Where a 6.5 mm data cable leaves its plug, it must not kink. This part guides the bend and covers the metal sleeve there. The datum is the plug's rear face, on the cable's axis.

- Sleeve: from 0.2 to 12.2 mm behind the face, 8 mm across, with two crimped waists of 7.4 mm, at 1.9 to 6.3 and from 9.5 to its end.
- Beyond it, the bare jacket; smallest bend radius 26 mm, in any direction.
- Plug's rear face: 13.95 wide, reaching 5.0 above and 5.5 below the axis.
- Neighbouring plugs at 14.25 mm pitch.
- A pull strap passes 5.7 mm above the axis at the face and rises rearward.
- The part ends within 50 mm of the face.
- 0 to 70 °C, handled often. Yearly need: 400,000.

Soft TPE moulded straight onto sleeve and jacket needs no fastening, because it fills the sleeve's waists. The mould parts through the cable's axis.

The body is an oval cone 33.8 mm long, starting 1.2 mm behind the plug. It tapers from 13.7 x 10.4 to 10.6 x 9.8 mm, so it stays inside the port pitch and under the strap.

A solid cone of this size would be stiff, so ten grooves, 1.1 mm wide at 2.13 mm pitch, cut it down to a 7.6 mm core, 0.55 mm over the jacket. They begin just behind the sleeve, where the cable can first bend. Bridges 2.8 mm wide cross the grooves, in turn at the sides and at top and bottom, so the boot bends both ways but does not stretch like a bellows. The grooves widen outward by 1° a side to release from the mould.

The part in FreeCAD (millimetres):

```python
"""Boot. An oval cone with grooves that are bridged in turn at the sides and at top and bottom.

x runs toward the plug, whose rear face is at x = -10; z runs up, and the cable's axis is at z = 4.1.
"""

from math import radians, sqrt, tan
import FreeCAD as App
import Part
from FreeCAD import Vector

WIDTH = 13.55
HEIGHT = 8.55
SEAM = 4.1
DRAFT = 1
BLOCK_X = -10
TAIL_X = -18
TAIL_D = 6
CABLE_D = 6.5
BRAID_T = 0.15
JACKET_END = -19
SLEEVE_X0, SLEEVE_X1, SLEEVE_D, SLEEVE_BORE = -22.2, BLOCK_X - 0.2, 8, 7
CRIMP_X0, CRIMP_X1, CRIMP_BORE = TAIL_X + 1.7, -11.9, TAIL_D + 2 * BRAID_T
CRIMP_D = sqrt(CRIMP_BORE**2 + SLEEVE_D**2 - SLEEVE_BORE**2)
BOOT_SECTIONS = ((-11.2, 13.7, 10.4), (-24, 13.1, 10.3), (-45, 10.6, 9.8))  # x, width, height
BOOT_X0 = BOOT_SECTIONS[-1][0]
BOOT_X1 = BOOT_SECTIONS[0][0]
GROOVES, GROOVE_X, GROOVE_PITCH, GROOVE_W, GROOVE_D, WEB_W = 10, -23.4, 2.13, 1.1, 7.6, 2.8
SLOPE = tan(radians(DRAFT))


def rod(d, x0, x1):
    """A cylinder on the cable's axis."""
    return Part.makeCylinder(d / 2, x1 - x0, Vector(x0, 0, SEAM), Vector(1, 0, 0))


def turned(stations):
    """A round body on the cable's axis, through stations (x, diameter)."""
    profile = [(stations[0][0], 0), *[(x, d / 2) for x, d in stations], (stations[-1][0], 0)]
    points = [Vector(x, r, SEAM) for x, r in profile]
    face = Part.Face(Part.makePolygon(points + points[:1]))
    return face.revolve(Vector(0, 0, SEAM), Vector(1, 0, 0), 360)


def barrel(d, waist):
    """A cylinder as long as the sleeve, with its two crimped waists, the rear one on the jacket."""
    return turned([(SLEEVE_X1, d), (CRIMP_X1 + 0.5, d), (CRIMP_X1, waist), (CRIMP_X0, waist), (CRIMP_X0 - 0.5, d),
                   (JACKET_END, d), (JACKET_END - 0.5, waist), (SLEEVE_X0, waist)])


def radii(x):
    """The boot's half width and half height at x, on the parabolas through BOOT_SECTIONS."""
    (xa, *a), (xb, *b), (xc, *c) = BOOT_SECTIONS
    ka = (x - xb) * (x - xc) / ((xa - xb) * (xa - xc))
    kb = (x - xa) * (x - xc) / ((xb - xa) * (xb - xc))
    kc = (x - xa) * (x - xb) / ((xc - xa) * (xc - xb))
    return [(ka * p + kb * q + kc * r) / 2 for p, q, r in zip(a, b, c)]


def section(x):
    """The boot's oval outline at x."""
    ry, rz = radii(x)
    oval = Part.Ellipse(Vector(x, ry, SEAM), Vector(x, 0, SEAM + rz), Vector(x, 0, SEAM))
    return Part.Wire(oval.toShape())


# evenly spaced sections keep the loft's flanks parabolic along x
half = (BOOT_X0 - BOOT_X1) / 2
boot = Part.makeLoft([section(BOOT_X1), section(BOOT_X1 + half), section(BOOT_X0)], True)
boot = boot.makeFillet(0.5, [e for e in boot.Edges if e.BoundBox.XLength < 1])

near, far = GROOVE_W / 2, GROOVE_W / 2 + SLOPE * HEIGHT
for i in range(GROOVES):
    x = GROOVE_X - i * GROOVE_PITCH
    # the web is upright here, over the seam line of the rod, and turns together with it
    web = Part.makeBox(2, WEB_W, 3 * WIDTH, Vector(x - 1, -WEB_W / 2, SEAM - 1.5 * WIDTH))
    core = rod(GROOVE_D, x - 1, x + 1).fuse(web)
    core = core.rotated(Vector(x, 0, SEAM), Vector(1, 0, 0), 90 * (i + 1))
    outline = [(near, 0), (far, HEIGHT), (-far, HEIGHT), (-near, 0), (-far, -HEIGHT), (far, -HEIGHT), (near, 0)]
    face = Part.Face(Part.makePolygon([Vector(x + dx, -WIDTH, SEAM + dz) for dx, dz in outline]))
    groove = face.extrude(Vector(0, 2 * WIDTH, 0)).cut(core)
    boot = boot.cut(groove)

result = boot.cut(rod(CABLE_D, BOOT_X0, SLEEVE_X0)).cut(barrel(SLEEVE_D, CRIMP_D))
Part.show(result)
```
